At each end of each rail, a pallet transfer car's rubber buffer must meet a flat face that passes the blow into the end stop. The stop has two upright cheeks, 8 mm thick with outer faces 106.8 mm apart, whose front edges run from 38 to 275 mm above the floor; the rail between them is 50 mm wide and its top is at 75 mm. The buffer is 80 mm across, centred between the cheeks at 240 mm, and brings 50 J, which peaks at about 4 kN; the stops stand in stores from -30 to +40 °C, and we need 600 a year.

The face has to catch the whole buffer and carry its push to two cheeks. A flat S235 plate, laser-cut and welded across their front edges, does both.

It is 106.8 mm wide, flush with the cheeks' outer faces, so up to their tops each edge lies fully on a cheek. It starts at 78 mm, 3 mm above the rail, and ends at 305 mm, 25 mm above the buffer's upper edge. The top corners are cut off by 22 × 25 mm; the cuts begin at 280 mm, just where the buffer ends, so they take nothing from the contact face.

Thickness follows from the 90.8 mm between the cheeks. With 4 kN in the middle, the moment is 4,000 × 90.8 / 4 = 90,800 N mm. Over an 80 mm band of 10 mm plate that gives 68 MPa, well below the 235 MPa yield.

The part in build123d (millimetres):

```python
"""Stop strike plate.

x runs across the rail from its middle, y up from the plate's lower edge, which lies 78 mm above the floor; the buffer meets the face z = 0.
"""

from build123d import *

HEAD_W = 50
STOP_T = 8
PACKER_T = 20
STOP_INSIDE = HEAD_W / 2 + PACKER_T + 0.4
STRIKE_T, STRIKE_Z, STRIKE_TOP = 10, 78, 305
CUT = Mode.SUBTRACT
X, Y, Z = Vector(1, 0, 0), Vector(0, 1, 0), Vector(0, 0, 1)


def at(x, y, z, up=Z, right=None):
    """A place whose own z points along up and whose own x along right."""
    return Plane((x, y, z), x_dir=right or (Y if abs(up.X) > 0.5 else X), z_dir=up).location


def rods(axis, spots, d, a, b, mode=Mode.ADD):
    """Cylinders along "x", "y" or "z" from a to b; spots give the other two coordinates in the order x, y, z."""
    k = "xyz".index(axis)
    with Locations(*[at(*p[:k], (a + b) / 2, *p[k:], (X, Y, Z)[k]) for p in spots]):
        Cylinder(d / 2, abs(b - a), mode=mode)


def drill(axis, spots, d, a=-3000, b=3000):
    rods(axis, spots, d, a, b, CUT)


def mirrored(half):
    """A whole outline from its right half."""
    return [*half, *[(-u, v) for u, v in half[::-1] if u]]


def outline(points, r=0):
    with BuildSketch() as sketch:
        with BuildLine():
            Polyline(*points, close=True)
        make_face()
        if r:
            fillet(sketch.vertices(), r)
    face = sketch.sketch.face()
    return face if face.normal_at().Z > 0 else -face


def prism(face, axis, a, b, mode=Mode.ADD):
    """Extrudes a sketch along an axis from a to b; the sketch's own axes are the other two, in the order x, y, z."""
    plane, way = {"x": (Plane.YZ, X), "y": (Plane.XZ, Y), "z": (Plane.XY, Z)}[axis]
    extrude(Pos(way * min(a, b)) * (plane * face), amount=abs(b - a), dir=way, mode=mode)


def plate(face, t, *holes):
    """A flat plate on z = 0; each of holes is (diameter, spots)."""
    with BuildPart() as p:
        prism(face, "z", 0, t)
        for d, spots in holes:
            drill("z", spots, d)
    return p.part


half, high = STOP_INSIDE + STOP_T, STRIKE_TOP - STRIKE_Z

result = plate(outline(mirrored([(half, 0), (half, high - 25), (half - 22, high)]), 3), STRIKE_T)
```
